Three switch levers of a breaker stand side by side at 17.5 mm pitch on one axis, and a thumb must swing them together through 76° with about 17 N. Measured from that axis, each lever is 4.2 mm thick out to 7.3 mm; from there a tongue 3 mm thick and 10 mm wide runs out to 11 mm. Each tongue has a barb on the same face, 0.4 mm proud, 3.2 mm wide, from 8.4 to 9.7 mm out. The case front is rounded to 7 mm about the axis. A switch mounted beside the breaker is driven from one end by a round stud of 3.4 mm, 10.4 mm from the axis; nothing may stand more than 26.2 mm from the middle lever. The bar goes on after the case is closed, without tools, on 1,000,000 breakers a year, and must be flame retardant.

A channel pushed over all three tongues couples them with no loose fastener. It is 3.15 mm wide, for 0.15 mm of play, and 3.8 mm deep. Its mouth sits on the levers' shoulders at 7.3 mm, which leaves 0.3 mm to the case front.

The outer two barbs snap into windows of 1.4 x 3.5 mm; the middle one only gets a relief, so two snaps have to be closed, not three. The channel's wall must spring by about 0.25 mm as a barb passes, so I choose unfilled flame-retardant PA6, injection moulded. A core forms the channel and two slides the windows.

The body is 48.8 mm long and 5.8 mm wide, with a 1.2 mm roof over the tongues. The barbs stop it sliding sideways, after 0.15 mm in their windows; cross webs close to the ends stand just over 0.2 mm off the outer levers and only back them up. Two low ribs along the top give the thumb grip. The switch stud is moulded on and reaches 25.7 mm from the middle.

The model, in FreeCAD:

```python
"""Tie bar. A channel that snaps over the three levers."""

import math

import FreeCAD as App
import Part
from FreeCAD import Vector

PITCH = 17.5
DRAFT = 0.6
PLAY = 0.1
TONGUE_T = 3
LEVER_L = 11
TIE_L, TIE_FROM, TIE_TO, TIE_W, STUB_AT, STUB_D, BARB_AT, BARB_L, BARB_W, BARB = 48.8, 7.3, 12.3, 5.8, 10.4, 3.4, 8.4, 1.3, 3.2, 0.4


def tapered(width, z_min, z_max, height, taper):
    """Block that rises along X from TIE_FROM and narrows on all four sides."""
    wires = []
    for x, inset in ((TIE_FROM, 0), (TIE_FROM + height, height * math.tan(math.radians(taper)))):
        y, low, high = width / 2 - inset, z_min + inset, z_max - inset
        wires.append(Part.makePolygon([
            Vector(x, -y, low), Vector(x, y, low), Vector(x, y, high), Vector(x, -y, high), Vector(x, -y, low),
        ]))
    return Part.makeLoft(wires, True, True)


def centred_box(length, width, height, centre):
    """Box around its centre point."""
    return Part.makeBox(length, width, height, centre - Vector(length, width, height) / 2)


gap, depth = TONGUE_T + 0.15, LEVER_L + PLAY - TIE_FROM

bar = tapered(TIE_W, -TIE_L / 2, TIE_L / 2, TIE_TO - TIE_FROM, 3)
long_edges = [e for e in bar.Edges if e.CenterOfMass.x > TIE_TO - 0.01 and e.Length > TIE_W]
bar = bar.makeFillet(1.8, long_edges)

# grip ribs
ribs = [Part.makeCylinder(0.5, TIE_L - 1, Vector(TIE_TO - 0.2, y, -(TIE_L - 1) / 2)) for y in (0.7, -0.7)]
bar = bar.multiFuse(ribs).removeSplitter()

# channel, with a cross wall near each end
wall_at, wall_t = (TIE_L - 2.4) / 2, 0.9
wall_in, wall_out = wall_at - wall_t / 2, wall_at + wall_t / 2
slot_end = (TIE_L + 1) / 2
for z_min, z_max in ((-slot_end, -wall_out), (-wall_in, wall_in), (wall_out, slot_end)):
    bar = bar.cut(tapered(gap, z_min, z_max, depth, DRAFT))

# drives an auxiliary switch
stub = Part.makeCylinder(STUB_D / 2, 2.5, Vector(STUB_AT, 0, TIE_L / 2 - 1.2))
bar = bar.fuse(stub).removeSplitter()

for s in (1, -1):
    bar = bar.cut(centred_box(BARB_L + 0.1, 4, BARB_W + 0.3, Vector(BARB_AT + BARB_L / 2, -TIE_W / 2, s * PITCH)))
# room for the middle lever's barb
bar = bar.cut(centred_box(2 * BARB_L + 0.2, 2 * BARB + 0.1, BARB_W + 0.3, Vector(BARB_AT, -TONGUE_T / 2, 0)))

result = bar.removeSplitter()
Part.show(result)
```
